- Supports one end of a thin rod that slides to and fro and trips limit switches.
- Datum: the rod's axis, 12.5 mm in front of a flat steel frame plate.
- Rod: 9.95 mm, zinc plated, moving 101 mm lengthwise at each machine stroke.
- The plate has two M6 threads, 18 mm above and 18 mm below the axis. Screws are 35 mm long and need 10 mm in the plate.
- Load: under 100 N, from switch springs and the off-centre drive.
- It sits under a cover, gets little dust and is rarely oiled.
- 600 a year.

Rare oiling points to brass on steel: C360 runs against the rod without a separate bush and machines easily. At under 100 N, a 20 mm long bore of 10 mm has less than 1 N/mm² to carry, and the rod keeps 0.05 mm of play.

The block is 25 mm deep, twice the distance from plate to axis. The bore is therefore central, and the block can go on either way round. With 25 mm under the head, a 35 mm screw reaches 10 mm into the plate.

Height is 52 mm, which leaves nearly 5 mm of metal outside each 6.6 mm screw hole. The holes stay almost 10 mm clear of the bore.

It is cut from brass flat bar. Only the bore is reamed; the screw holes are drilled.

CAD program (CadQuery, mm):

```python
"""Stroke guide."""

import cadquery as cq

SIDES = (-1, 1)  # below and above the bore
METRIC = {4: (0.7, 4.5, 7, 3, 8), 5: (0.8, 5.5, 8.5, 4, 10), 6: (1, 6.6, 10, 5, 11), 8: (1.25, 9, 13, 6, 15), 10: (1.5, 11, 16, 8, 18),
          12: (1.75, 13.5, 18, 10, 20), 16: (2, 17.5, 24, 14, 26), 20: (2.5, 22, 30, 17, 33)}
SWITCH_ROD_D = 10
SWITCH_AXIS = 12.5
STROKE_GUIDE_SCREWS = [(0, s * 18) for s in SIDES]

guide = (
    cq.Workplane("XY")
    .box(20, 2 * SWITCH_AXIS, 52)
    .faces("<X").workplane(origin=(0, 0, 0))
    .hole(SWITCH_ROD_D)
    .faces("<Y").workplane(origin=(0, 0, 0))
    .pushPoints(STROKE_GUIDE_SCREWS)
    .hole(METRIC[6][1])
)

result = guide
```
